A floor robot starts and stops with one finger press, and a lamp on the board below must shine through the part that is pressed. This part fills a 38.6 x 18.6 mm hole with 6.8 mm corners in a 1.8 mm deck and ends flush with it. Measured down from the deck's top face, a tactile switch's 3.5 mm plunger stands at 4.9 mm, under the hole's middle; it moves 0.25 mm at 3.5 N. A ledge of the shell lies at 4.4 mm, inside a seat of 41.4 x 21.4 mm, round an opening of 37 x 17 mm. The part must not fall out, and no tolerance may keep the switch pressed. 200,000 are needed a year.

Light has to pass and fingers press it daily, so it is moulded in translucent polycarbonate, a tough plastic.

The cap is 38 x 18 mm, 0.3 mm clear of the hole all round, with a 1.4 mm top and 1.2 mm sides. A flange 1.5 mm wide runs round its foot and keeps it captive between deck and ledge. The flange lies 0.4 mm under the deck, so the deck cannot push the button onto the switch, and 1.1 mm above the ledge, more than four times the switch's travel.

A 2.2 mm stem in the middle reaches down 3.5 mm and rests on the plunger. One long side of the flange is cut back by 0.7 mm. The gate sits on this flat, so its stub cannot rub in the seat.

CAD program (FreeCAD, mm):

```python
"""Button. z counts up from the floor, with the deck's top face at TOP; x and y count from the middle of its hole."""

from math import radians, tan
import FreeCAD as App
import Part
from FreeCAD import Vector

WALL = 1.8
GATE_WELL = 0.7
TOP = 67
SEAT = TOP - WALL                          # top of the shell, underside of the deck
BUTTON_L = 38
BUTTON_W = 18
BUTTON_R = 6.5
BUTTON_FLANGE = 1.5
KEY_H = 5
BUTTON_Z = SEAT - 1.5                      # the flange stands 0.4 under the deck, so that no tolerance presses the switch
BOARD_Z = 55.5
BOARD_T = 1.6


def slope(height, angle):
    return height * tan(radians(angle))


BOARD_TOP = BOARD_Z + BOARD_T


def oblong(width, length, z0, z1, radius=0, y=0):
    """Upright block from z0 to z1, centred on (0, y), with its corners rounded by the radius."""
    block = Part.makeBox(width, length, z1 - z0, Vector(-width / 2, y - length / 2, z0))
    if radius:
        corners = [e for e in block.Edges if e.BoundBox.ZLength > 0.1]
        block = block.makeFillet(radius, corners)
    return block


def button_block(z0, z1, grow=0):
    return oblong(BUTTON_L + 2 * grow, BUTTON_W + 2 * grow, z0, z1, BUTTON_R + grow)


def peg(diameter, z0, z1, draft):
    """Round, rooted at z0, with the diameter at its tip z1, which is below z0."""
    return Part.makeCone(diameter / 2, diameter / 2 + slope(z0 - z1, draft), z0 - z1, Vector(0, 0, z1))


def make_button():
    button = button_block(BUTTON_Z, TOP)
    button = button.makeFillet(0.5, [e for e in button.Edges if e.CenterOfMass.z > TOP - 0.01])
    # Flange under the deck, with a flat that clears the gate's stub, and a stem that rests on the switch
    flange = button_block(BUTTON_Z, BUTTON_Z + 1.1, BUTTON_FLANGE)
    flange = flange.cut(oblong(BUTTON_L, 2 * GATE_WELL, BUTTON_Z, BUTTON_Z + 1.1, y=BUTTON_W / 2 + BUTTON_FLANGE))
    button = button.fuse(flange).removeSplitter()
    button = button.cut(button_block(BUTTON_Z, TOP - 1.4, -1.2))
    button = button.fuse(peg(2.2, TOP - 1.4, BOARD_TOP + KEY_H, 1))
    return button.removeSplitter()


result = make_button()
Part.show(result)
```
